Coolant must not get under the power connector of a motor that is rated IP65. Please design the seal between connector and housing; we fit 30,000 a year.

Datum: the connector's centre, X along the motor toward its rear, Y across. The connector's base is 19.5 by 34 mm with 3 mm corners, and the cast pad under it is slightly larger. Bosses on the pad, 5 mm across and 1 mm high, stand at (-3.8, 11.7), (3.8, -11.7) and (-3.8, -12). The base rests on the first two; the third carries an earth strap.

Contacts pass through a window in the housing, 12.4 by 14 mm with 2 mm corners, centred at (1.2, 0). A 2 mm pin hole at (-7.2, 0), countersunk to 2.4 mm, also leads into the motor, so it counts as inside; its pin stands 0.5 mm above the pad. Only two M3 fasteners pull the connector down, and its base is plastic. The pad is as cast and painted.

Two small screws and a plastic base cannot press solid rubber evenly over a cast face. Closed-cell nitrile sponge needs little force and fills the roughness. At 1.5 mm thick it is squeezed by a third in the 1 mm gap, and the bosses stop it from being crushed further. A flat shape like this is cut on a steel-rule die.

The outline stands 0.2 mm outside the connector's base all round, 19.9 by 34.4 mm. The opening follows the window. The edge of the pin hole's countersink lies only 1 mm from it, too close for a separate ring of sponge, so a slot 2.2 mm wide joins the two, clears the pin and leaves both holes on the dry side. The narrowest sealing land is at the end of that slot. The sponge is 1.65 mm wide there, but 0.1 mm of it overhangs the countersink: 1.55 mm seals on the pad, of which 1.35 mm lies under the base. Three 5 mm holes fit round the bosses, which also place the gasket while the connector goes on.

The part in build123d (millimetres):

```python
"""Power gasket."""

from math import hypot
from build123d import *

WINDOW_R = 2
POWER_WINDOW = (12.4, 14)
POWER_WINDOW_X = 1.2
STATOR_PIN = (2, 4)
STATOR_PIN_X = -7.2
POWER_BASE = (19.5, 34, 3)
INSERT_X = 3.8
INSERT_Y = 11.7
PAD_BOSS_D, FOAM_THICK = 5, 1.5  # bosses stop each socket when its foam gasket is squeezed by a third
EARTH_AT = (-3.8, -12)


def corners(x, y):
    return [(x, y), (-x, y), (-x, -y), (x, -y)]


def outline(points, z=0):
    """A polygon through (x, y) or (x, y, corner radius), anticlockwise, at height z."""
    with BuildSketch(Plane.XY.offset(z)) as sketch:
        Polygon(*[p[:2] for p in points], align=None)
        for radius in sorted({p[2] for p in points if len(p) > 2 and p[2]}):
            spots = [p[:2] for p in points if len(p) > 2 and p[2] == radius]
            fillet([v for v in sketch.vertices() if any(hypot(v.X - x, v.Y - y) < 1e-4 for x, y in spots)], radius)
    return sketch.sketch


def oblong(long, wide, radius, z=0, at=(0, 0)):
    return outline([(at[0] + x, at[1] + y, radius) for x, y in corners(long / 2, wide / 2)], z)


SOCKET_INSERTS = [(-INSERT_X, INSERT_Y), (INSERT_X, -INSERT_Y)]
PAD_SPOTS = [*SOCKET_INSERTS, EARTH_AT]


def power_base(grow=0):
    long, wide, radius = POWER_BASE
    return oblong(long + 2 * grow, wide + 2 * grow, radius + grow)


def power_window():
    return oblong(*POWER_WINDOW, WINDOW_R, at=(POWER_WINDOW_X, 0))


def socket_gasket(base, window, bosses):
    with BuildPart() as gasket:
        with BuildSketch():
            add(base)
            add(window, mode=Mode.SUBTRACT)
            with Locations(*bosses):
                Circle(PAD_BOSS_D / 2, mode=Mode.SUBTRACT)
        extrude(amount=FOAM_THICK)
    return gasket.part


with BuildSketch() as opening:
    add(power_window())
    with Locations((STATOR_PIN_X / 2, 0)):
        SlotCenterToCenter(-STATOR_PIN_X, STATOR_PIN[0] + 0.2)

result = socket_gasket(power_base(0.2), opening.sketch, PAD_SPOTS)
```
